Ten hubs a year, to carry four soft fingers under a stand rod. Datum: centre of the top face.

Four pockets at 90° start 13.5 mm from the axis and run down, splayed outward by 14°. Measure s along each and t outward from the finger's gripping face. The root is 14 wide and fills t = −1.5 to 4.5 for s = 0 to 11, then drops at 45° to t = 0 to 3. A cell 12.5 deep follows, and the finger first bends at s = 27, by 8.75° inward. From the root's upper end rises a 3 mm air tube, with a bead 5.6 across and 2 long round its foot. A clamp closes each pocket: flange 26 wide, t = 16.5 to 19.5, ending at s = 17.5 with R2.5 corners, and a tongue 13.5 wide that reaches in to t = 4.2 and ends at s = 16. Its two M3 x 12 screws sit at s = 10, 10 mm either side, and squeeze the root with 65 N.

The 8 mm rod has its shoulder 22 mm down, with two flats 6 across over the 16 mm above it. An M5 stud, 10 long, takes a 10 mm washer and a lock nut. Diameter limit: 90 mm. Indoor use.

The clamp screws load this piece permanently, so I print it in PETG rather than PLA, upside down on its flat top. Supports are needed only under the clamp recesses and the rod's keys.

It is a cone, 70 mm across on top and 79 at the rounded rim, with a belly down to 34 mm. The pockets are 14.4 mm wide and copy the root's step, which keeps the finger from pulling out. From the first bend on, the pocket's floor falls away by 12°, more than the 8.75° of a free finger at 0.8 bar.

M3 nuts slide into traps from inside each pocket, with 4 mm of plastic between nut and clamp seat. No thread is cut in plastic.

The rod's bore is 8.2 mm. Two keys fit its flats and close from 6.2 to 6.0 mm toward the foot, which takes up the play. The ends of the flats rest on the keys, and the washer holds the hub from below. A well 17 mm wide and 12 deep admits a socket spanner.

CAD program (FreeCAD, mm):

```python
"""Hub."""

import math
import FreeCAD as App
import Part
from FreeCAD import Vector

PITCH = 11
WIDTH = 14
DEPTH = 12.5
TAIL_L = 16
BOSS_L, BOSS_STEP = 11, 1.5  # the root is a dovetail, thicker by one step on each face
BEAD_D = 5.6
BEAD_L = 2
SEAT_PLAY = 0.2  # a side
SEAT_RELIEF = 12  # degrees by which a seat falls away from the first slot on
LEAD_IN, EDGE = 0.5, 0.3  # chamfers
HUB_TOP_D, HUB_D, HUB_FOOT_D = 70, 80, 24
HUB_RIM_H, HUB_H, HUB_RIM_R = 22, 34, 2.5
ROOT_R = 13.5  # from the axis to a finger's gripping face, on the hub's top
SPLAY = 14
CLAMP_FACE, CLAMP_T, CLAMP_W, CLAMP_END, CLAMP_R = 19.5, 3, 26, 17.5, 2.5
SCREW_X, SCREW_SPAN, SCREW_L = 10, 20, 12
NUT_WALL, NUT_PLAY = 4, 0.3  # between the clamp's seat and its nuts
ROD_D = 8
ROD_PLAY = 0.2
ROD_AF, FLAT_L = 6, 16  # two flats at each end: the lower key it in the hub, the upper take a spanner and the stand's screw
WELL_D, WELL_H = 17, 12  # for the rod's nut and its socket spanner
M3_CLEAR = 3.4
M3_NUT_AF, M3_NUT_T = 5.5, 2.4  # ISO 4032
SEAT_W = WIDTH + 2 * SEAT_PLAY
ROD_SEAT = HUB_H - WELL_H
BOSS_END = BOSS_L - TAIL_L
QUARTERS = [App.Placement(Vector(0, 0, 0), App.Rotation(Vector(0, 0, 1), 90 * k)) for k in range(4)]
POCKET = App.Placement(Vector(ROOT_R, 0, 0), App.Rotation(Vector(0, 1, 0), 90 - SPLAY))
POCKETS = [q * POCKET for q in QUARTERS]
GRIPPER_ROOTS = [p * App.Placement(Vector(TAIL_L, 0, 0), App.Rotation()) for p in POCKETS]
CLAMP_SCREWS = [p * App.Placement(Vector(SCREW_X, side * SCREW_SPAN / 2, CLAMP_FACE), App.Rotation())
                for p in POCKETS for side in (-1, 1)]


def polygon(points):
    """A face with the given corners"""
    return Part.Face(Part.makePolygon(points + points[:1]))


def at(shape, placements):
    """Copies of a shape, one at each placement"""
    return [shape.transformed(p.toMatrix()) for p in placements]


def root_seat(start):
    """The room for a finger's root, from start on, with the dovetail's ramp in its floor"""
    outline = [(start, -BOSS_STEP), (BOSS_END, -BOSS_STEP), (BOSS_END + BOSS_STEP, 0), (PITCH, 0),
               (3 * PITCH, -2 * PITCH * math.tan(math.radians(SEAT_RELIEF))), (3 * PITCH, HUB_D / 2), (start, HUB_D / 2)]
    room = polygon([Vector(x, -SEAT_W / 2, z) for x, z in outline]).extrude(Vector(0, SEAT_W, 0))
    bead_l, bead_w = BEAD_L + 2 * SEAT_PLAY, BEAD_D + 2 * SEAT_PLAY
    bead = Part.makeBox(bead_l, bead_w, BOSS_STEP + HUB_D / 2, Vector(-TAIL_L - bead_l, -bead_w / 2, -BOSS_STEP))
    return room.fuse(bead).removeSplitter()


seat, bore = root_seat(-TAIL_L - PITCH), (ROD_D + ROD_PLAY) / 2

# The hub's profile, with its rim rounded
foot, rim, brim = Vector(HUB_FOOT_D / 2, 0, -HUB_H), Vector(HUB_D / 2, 0, -HUB_RIM_H), Vector(HUB_TOP_D / 2, 0, 0)
to_foot, to_brim = (foot - rim).normalize(), (brim - rim).normalize()
inward = (to_foot + to_brim).normalize()
half = to_foot.getAngle(to_brim) / 2
arc_start = rim + to_foot * (HUB_RIM_R / math.tan(half))
arc_mid = rim + inward * (HUB_RIM_R / math.sin(half) - HUB_RIM_R)
arc_end = rim + to_brim * (HUB_RIM_R / math.tan(half))
profile = Part.Wire([
    Part.makeLine(Vector(0, 0, 0), Vector(0, 0, -HUB_H)),
    Part.makeLine(Vector(0, 0, -HUB_H), foot),
    Part.makeLine(foot, arc_start),
    Part.Arc(arc_start, arc_mid, arc_end).toShape(),
    Part.makeLine(arc_end, brim),
    Part.makeLine(brim, Vector(0, 0, 0)),
])
hub = Part.Face(profile).revolve(Vector(0, 0, 0), Vector(0, 0, 1), 360)

# Four finger pockets, each with a recess for its clamp
hub = hub.cut(at(seat, GRIPPER_ROOTS))
recess_l, recess_w = 2 * (CLAMP_END + SEAT_PLAY), CLAMP_W + 2 * SEAT_PLAY
recess = Part.makeBox(recess_l, recess_w, DEPTH, Vector(-recess_l / 2, -recess_w / 2, CLAMP_FACE - CLAMP_T))
recess = recess.makeFillet(CLAMP_R + SEAT_PLAY, [e for e in recess.Edges if e.BoundBox.ZLength > DEPTH / 2])
hub = hub.cut(at(recess, POCKETS))
screw = Part.makeCylinder(M3_CLEAR / 2, SCREW_L + 1, Vector(0, 0, -SCREW_L - 1))
hub = hub.cut(at(screw, CLAMP_SCREWS))

# Nut traps that open into the pockets
nut_x = (M3_NUT_AF + NUT_PLAY) / 2
nut_r = nut_x / math.cos(math.radians(30))
side_y, tip_y = SCREW_SPAN / 2 + nut_r / 2, SCREW_SPAN / 2 + nut_r
trap = polygon([Vector(SCREW_X + x, y, CLAMP_FACE - CLAMP_T - NUT_WALL) for x, y in (
    (nut_x, -side_y), (nut_x, side_y), (0, tip_y), (-nut_x, side_y), (-nut_x, -side_y), (0, -tip_y))])
trap = trap.extrude(Vector(0, 0, -M3_NUT_T - NUT_PLAY))
hub = hub.cut(at(trap, POCKETS))

# The rod's seat and the well for its nut
well = polygon([Vector(x, 0, z) for x, z in (
    (0, 0), (0, -HUB_H), (WELL_D / 2 + LEAD_IN, -HUB_H), (WELL_D / 2, LEAD_IN - HUB_H), (WELL_D / 2, -ROD_SEAT),
    (bore, -ROD_SEAT), (bore, -LEAD_IN), (bore + LEAD_IN, 0))])
hub = hub.cut(well.revolve(Vector(0, 0, 0), Vector(0, 0, 1), 360)).removeSplitter()

# Two keys in the seat, on which the ends of the rod's flats stop. They close in toward the foot and take up the play
key, top = (ROD_AF + ROD_PLAY) / 2, FLAT_L - ROD_SEAT
right_key = polygon([Vector(-bore, y, z) for y, z in (
    (ROD_AF / 2, -ROD_SEAT), (ROD_D, -ROD_SEAT), (ROD_D, top), (key + EDGE, top), (key, top - EDGE))])
right_key = right_key.extrude(Vector(2 * bore, 0, 0))
left_key = right_key.mirror(Vector(0, 0, 0), Vector(0, 1, 0))
hub = hub.multiFuse([right_key, left_key]).removeSplitter()

result = hub
Part.show(result)
```
